Below a switchgear mechanism, a 6 mm base plate carries the customer's hand-worked interlock, and this part gives that interlock a flat face to slide against. The base plate has three M6 threads in a level row, 16 mm apart. Measured from the middle one, the face must reach at least 30 mm to each side and 30 mm down, and stand about 3 mm proud of the base plate, whose upper edge lies 12.5 mm above the row. The load is light rubbing only, indoors, in air that may condense at times. We need 2,000 a year.

A flat face 3 mm proud of its base is a piece of 3 mm sheet, so I cut it by laser from S235 and zinc it against condensation. There is nothing to bend or machine.

The blank is 72.5 × 43.5 mm. From the middle screw it reaches 36 mm to the left, 36.5 mm to the right and 35 mm down, which covers the face asked for. Upward it stops 8.5 mm above the row, 4 mm short of the base plate's edge, and still carries a 12 mm washer whole.

Three 6.6 mm holes clear the M6 screws. All of them lie near the upper edge, so the face below is free of screw heads. The corners have a 5 mm radius, so that nothing catches on them.

CAD program (OpenSCAD, mm):

```openscad
// Guide plate, seen from the front: x to the right, y up; its back lies on the base plate at z = 0.
// The origin is the axis of the mechanism's cam shaft; the middle screw lies at (-20.5, -83).

$fn = 96;

guide_screws = [for (k = [0 : 2]) [-36.5 + 16 * k, -83]];
bracket_t = 3;
eps = 0.01;

module pane(x0, x1, y0, y1, radius) {
    translate([x0 + radius, y0 + radius])
        offset(r = radius)
            square([x1 - x0 - 2 * radius, y1 - y0 - 2 * radius]);
}

module holes(d, places) {
    for (p = places)
        translate([p[0], p[1], -eps])
            cylinder(d = d, h = bracket_t + 2 * eps);
}

difference() {
    linear_extrude(bracket_t)
        pane(-56.5, 16, -118, -74.5, 5);
    holes(6.6, guide_screws);
}
```
